Upper half of the dry drum in an underwater cleaning robot. Datum: robot centre at floor level, Z up, mm.

- Two motors, 35.8 dia x 50 with a 13 dia boss up to z = 123.5, at y = ±31.5, hang from a 2.5 plate with its top at z = 121.5. Plate screws (ST2.9): (±24, ±28), (±25.5, 0).
- The motors lose 14 W through the plate's middle, which pumped water must reach.
- 5 mm shafts leave upward, each through two 5 x 11 x 4 seals from z = 126.5. A disc turns above them at z = 136.
- Lid: joint at z = 74, spigot 106.8 dia, 3 mm O-ring, eight ST2.9 screws on radius 64, from 22.5° every 45°.
- Circuit board: top at z = 110, screws at (±37, ±24).
- Hangs by four ST3.5 screws on radius 76 at 30, 150, 210 and 330°, faces at z = 113.
- Cable gland M12 x 1.5 at x = -64, z = 94, facing -X.
- Pool water, 2 m deep (20 kPa). 30,000 a year.

Everything in the drum hangs from this one piece, so I mould it in ABS with all its bosses in place. The wall is 3 mm. Taken as a plain edge-supported disc of 53.6 mm radius, the roof sees 1.24 x 0.02 x 53.6² / 3² = 8 MPa at 2 m. Even doubled at an opening's edge, that is under half of ABS's yield.

A 28.8 mm window in the roof lets water wash the motor plate. A 1.5 mm deep groove round it squeezes a 2 mm O-ring by a quarter.

The shaft seals sit in 11 mm bores moulded without draft, because a tapered seat would grip them unevenly. Their towers end at z = 135, 1 mm under the turning disc. The lid's O-ring seat leaves a 2.4 mm gap for the 3 mm cord, a 20 per cent squeeze.

The four hanging towers are cored from below, which keeps their walls thin and takes the screw heads. A slide forms the gland's boss, which is tapped afterwards.

CAD program (CadQuery, mm):

```python
"""Housing."""

import math
import cadquery as cq

ST22, ST29, ST35 = 2.2, 2.9, 3.5
PILOT = {ST22: 1.7, ST29: 2.3, ST35: 2.8}
CLEAR = {ST22: 2.6, ST29: 3.3, ST35: 3.9}
BOSS = {ST22: 5, ST29: 6.5, ST35: 7.5}
PUMP_Y = 31.5
UNIT_R = 58.5
UNIT_WALL = 3
UNIT_JOINT_Z = 74
UNIT_TOP_Z = 129
SPIGOT_R = 53.4
SEAL_GAP = 2.4
SEAL_W = 3.7
LID_SCREW_R = 64
LID_SCREWS = 8
TOWER_R, TOWER_Z, TOWER_ANGLES = 76, 113, (30, 150, 210, 330)
MOTOR_Z = 119
MOTOR_BOSS = 13
SHAFT_D = 5
PLATE_T, PLATE_SCREWS = 2.5, [(24, 28), (25.5, 0), (24, -28), (-24, 28), (-25.5, 0), (-24, -28)]
WINDOW_R = 14.4
WINDOW_Z = 125
WINDOW_GROOVE = (16.4, 19, 1.5)
LIP_SEAL = (11, 4)
LIP_SEAL_Z = 126.5
BOARD_Z = 110
BOARD_SCREW = (37, 24)
GLAND_X = -64
GLAND_Z = 94
SIGNS = (1, -1)


def tan(degrees):
    return math.tan(math.radians(degrees))


def polar(r, degrees):
    return r * math.cos(math.radians(degrees)), r * math.sin(math.radians(degrees))


def four(x, y):
    return [(a * x, b * y) for a in SIGNS for b in SIGNS]


def post(d, z0, z1, draft, points=((0, 0),)):
    """A round boss or pin of diameter d at z0 that narrows toward z1, at each of the points."""
    high = z1 - z0
    cone = cq.Solid.makeCone(d / 2, d / 2 - high * tan(draft), high)
    return (
        cq.Workplane("XY", origin=(0, 0, z0))
        .pushPoints(points)
        .eachpoint(lambda loc: cone.moved(loc), useLocalCoordinates=True)
    )


def pilot(screw, mouth, floor, points):
    """The cored hole in which a screw forms its thread."""
    return post(PILOT[screw] + 0.1, mouth, floor, 0.6, points)


def wedge(x0, x1, y0, y1, z0, z1, draft=0.6):
    """A rib that narrows from z0 toward z1."""
    d = (z1 - z0) * tan(draft)
    return (
        cq.Workplane("XY", origin=((x0 + x1) / 2, (y0 + y1) / 2, z0))
        .rect(x1 - x0, y1 - y0)
        .workplane(offset=z1 - z0)
        .rect(x1 - x0 - 2 * d, y1 - y0 - 2 * d)
        .loft(ruled=True)
    )


def turned(profile):
    """A profile of (r, z) corners revolved about Z."""
    return cq.Workplane("XZ").polyline(profile).close().revolve(360, (0, 0, 0), (0, 1, 0))


LID_SCREW_ANGLES = [(k + 0.5) * 360 / LID_SCREWS for k in range(LID_SCREWS)]
UNIT_ROOF_Z = UNIT_TOP_Z - UNIT_WALL


def housing_form(depth=0):
    r, top = UNIT_R - 1.9 - depth, UNIT_TOP_Z - depth
    form = turned([(0, UNIT_JOINT_Z), (r + 0.1, UNIT_JOINT_Z), (r - 0.7, top), (0, top)])
    return form.faces(">Z").edges("%CIRCLE").fillet(6.5 - depth)


gland_d = 12

joint, plate_z, pumps = UNIT_JOINT_Z, MOTOR_Z + PLATE_T, [(0, s * PUMP_Y) for s in SIGNS]
seat, tower_z, (groove_in, groove_out, groove) = SPIGOT_R + SEAL_GAP, LIP_SEAL_Z + 2 * LIP_SEAL[1] + 0.5, WINDOW_GROOVE

# outside
housing = housing_form().union(
    turned([(0, joint), (UNIT_R, joint), (UNIT_R - 0.15, joint + 6), (UNIT_R - 2.5, joint + 10), (0, joint + 10)])
)
lid_boss = post(BOSS[ST29] + 0.4, joint, joint + 13.5, 1, [(LID_SCREW_R, 0)])
lid_rib = wedge(UNIT_R - 3.5, LID_SCREW_R - 2, -1.2, 1.2, joint, joint + 12)
for angle in LID_SCREW_ANGLES:
    housing = housing.union(lid_boss.rotate((0, 0, 0), (0, 0, 1), angle))
    housing = housing.union(lid_rib.rotate((0, 0, 0), (0, 0, 1), angle))
tower = post(14, joint, TOWER_Z, 1.5, [(TOWER_R, 0)])
tower_rib = wedge(UNIT_R - 4, TOWER_R - 4, -1.4, 1.4, joint, TOWER_Z - 3)
for angle in TOWER_ANGLES:
    housing = housing.union(tower.rotate((0, 0, 0), (0, 0, 1), angle))
    housing = housing.union(tower_rib.rotate((0, 0, 0), (0, 0, 1), angle))
gland_boss = post(18, 0, 10, -1.5).rotate((0, 0, 0), (0, 1, 0), 90).translate((GLAND_X, 0, GLAND_Z))
housing = (
    housing
    .union(post(LIP_SEAL[0] + 5, UNIT_TOP_Z - 1, tower_z, 1, pumps))
    .union(post(BOSS[ST29] + 0.5, UNIT_TOP_Z - 1, UNIT_TOP_Z + 2.5, 5, PLATE_SCREWS))
    .union(gland_boss)
)

# inside, less the bosses and rings that hang from the roof
cavity = (
    housing_form(UNIT_WALL)
    .cut(post(BOSS[ST29], plate_z, UNIT_TOP_Z, -1, PLATE_SCREWS))
    .cut(post(BOSS[ST29], BOARD_Z, UNIT_TOP_Z, -0.9, four(*BOARD_SCREW)))
    .cut(post(MOTOR_BOSS + 4.2, plate_z, UNIT_TOP_Z, -1, pumps))
    .union(post(MOTOR_BOSS + 0.25, plate_z, LIP_SEAL_Z - 2.2, 0.55, pumps))
    .cut(post(2 * groove_out + 3.6, plate_z, UNIT_TOP_Z, -1))
)
housing = housing.cut(cavity)

# window and its groove
housing = housing.cut(
    turned([(0, plate_z), (WINDOW_R, plate_z), (WINDOW_R - 0.1, WINDOW_Z), (groove_out - 1.1, WINDOW_Z), (groove_out - 1, UNIT_TOP_Z), (0, UNIT_TOP_Z)])
).cut(
    turned([(groove_in, plate_z), (groove_out, plate_z), (groove_out - 0.03, plate_z + groove), (groove_in + 0.03, plate_z + groove)])
)

# O-ring seat
housing = housing.cut(
    turned([(0, joint), (seat + 0.5, joint), (seat, joint + 1), (seat - 0.04, joint + SEAL_W), (0, joint + SEAL_W)])
)

# screw holes
towers = [polar(TOWER_R, a) for a in TOWER_ANGLES]
tower_holes = (
    cq.Workplane("XY", origin=(0, 0, joint))
    .pushPoints(towers)
    .circle(CLEAR[ST35] / 2)
    .extrude(TOWER_Z - joint)
)
housing = (
    housing
    .cut(pilot(ST29, joint, joint + 11.5, [polar(LID_SCREW_R, a) for a in LID_SCREW_ANGLES]))
    .cut(post(10, joint, TOWER_Z - 2.5, 1.5, towers))
    .cut(tower_holes)
    .cut(pilot(ST29, plate_z, UNIT_TOP_Z + 0.3, PLATE_SCREWS))
    .cut(pilot(ST29, BOARD_Z, UNIT_ROOF_Z, four(*BOARD_SCREW)))
)

r, way = LIP_SEAL[0] / 2, SHAFT_D / 2 + 0.4  # the seals' seat is 11 H8, without draft
shaft_hole = turned([(0, plate_z), (way, plate_z), (way, LIP_SEAL_Z), (r, LIP_SEAL_Z), (r, tower_z - 0.7), (r + 0.4, tower_z), (0, tower_z)])
for x, y in pumps:
    housing = housing.cut(shaft_hole.translate((x, y, 0)))

# M12 x 1.5
housing = housing.cut(
    cq.Workplane("YZ", origin=(GLAND_X, 0, GLAND_Z)).circle(gland_d / 2).extrude(-50 - GLAND_X)
)

result = housing
```
